This part is the hub of a four-indent crimping tool. It turns with the moving handle and guides four indenters toward the crimp axis. Datum: crimp axis and middle plane.

- It turns in two frame plates, each with a 40.06 mm bore, from 4.1 to 6.0 mm either side of the middle plane. A ring with the same bore lies between them.
- The handle's cheeks lie against its ends, 6.15 mm from the middle plane. Four 4.97 mm pins on a 20 mm square pass through by hand, each carrying about 1.1 kN.
- Four indenters at 90° have a 6.95 mm round head and a 4.4 mm round stem with four flats, opposite ones 3.5 mm apart. The head's shoulder is 12 mm from the tip. Tips move between radii of 0.26 and 4.05 mm and must not rotate.
- A 6.6 mm spring under each head needs at least 4.5 mm of length.
- Each head takes 700 N sideways, just outside the hub.
- Contacts up to 7 mm enter from the front, through an 18.5 mm hole in the cheek.
- Greased; 2,000 a year.

The hub is a bearing, a guide and a coupling at once, so it is a single piece of 42CrMo4, hardened and ground on its 40 mm journal. That leaves 0.06 mm of play in the frame bores. It is 12.3 mm long to meet both cheeks.

Each guide has two stages. A 7 mm bore takes the head and spring down to a radius of 7.5 mm. A 3.6 mm square then holds the stem's flats. With the tip at 0.26 mm the spring still has 12.26 − 7.5 = 4.76 mm. The squares run straight across the hub, so that a broach can pass through.

The guide bores leave at least 2 mm of steel to the end faces and 4 mm to the pin holes. Those are reamed to 5 mm for a hand fit.

The centre bore is 8.5 mm. Its front opens to 18.5 mm over a depth of 1.6 mm and leads the contact in.

The part in FreeCAD (millimetres):

```python
"""Carrier."""

import FreeCAD as App
import Part
from FreeCAD import Vector

PLATE, GAP = 1.9, 8.2
OUTER = GAP / 2 + PLATE
CHEEK_IN = OUTER + 0.15
CHEEK_HOLE = 18.5
CARRIER_D = 40
LEAD_IN = 0.3
BORE, FUNNEL = 8.5, 1.6
PIN_SQUARE = 20
BOLT_SEAT = 5
BOLTS = [(x * PIN_SQUARE / 2, y * PIN_SQUARE / 2) for x, y in ((1, 1), (-1, 1), (-1, -1), (1, -1))]
GUIDE_D, GUIDE_SEAT, GUIDE_SQUARE, GUIDE_R = 7, 7.5, 3.6, 0.6


def turned(*profile):
    """A solid of revolution about z, from points (diameter, z)."""
    points = [Vector(d / 2, 0, z) for d, z in profile]
    face = Part.Face(Part.makePolygon(points + points[:1]))
    return face.revolve(Vector(0, 0, 0), Vector(0, 0, 1), 360)


carrier = turned(
    (BORE, -CHEEK_IN),
    (CARRIER_D - 2 * LEAD_IN, -CHEEK_IN),
    (CARRIER_D, -CHEEK_IN + LEAD_IN),
    (CARRIER_D, CHEEK_IN - LEAD_IN),
    (CARRIER_D - 2 * LEAD_IN, CHEEK_IN),
    (CHEEK_HOLE, CHEEK_IN),
    (BORE, CHEEK_IN - FUNNEL),
)
for x, y in BOLTS:
    carrier = carrier.cut(Part.makeCylinder(BOLT_SEAT / 2, 2 * CHEEK_IN + 2, Vector(x, y, -CHEEK_IN - 1)))

guide = Part.makeBox(
    CARRIER_D, GUIDE_SQUARE, GUIDE_SQUARE, Vector(-CARRIER_D / 2, -GUIDE_SQUARE / 2, -GUIDE_SQUARE / 2)
)
guide = guide.makeFillet(GUIDE_R, [e for e in guide.Edges if e.Length > 2 * GUIDE_SQUARE])
for axis, angle in ((Vector(1, 0, 0), 0), (Vector(0, 1, 0), 90)):
    for out in (axis, axis * -1):
        seat = Part.makeCylinder(GUIDE_D / 2, CARRIER_D - 2 * GUIDE_SEAT, out * GUIDE_SEAT, out)
        carrier = carrier.cut(seat)
    square = guide.rotated(Vector(0, 0, 0), Vector(0, 0, 1), angle)
    carrier = carrier.cut(square)

result = carrier
Part.show(result)
```
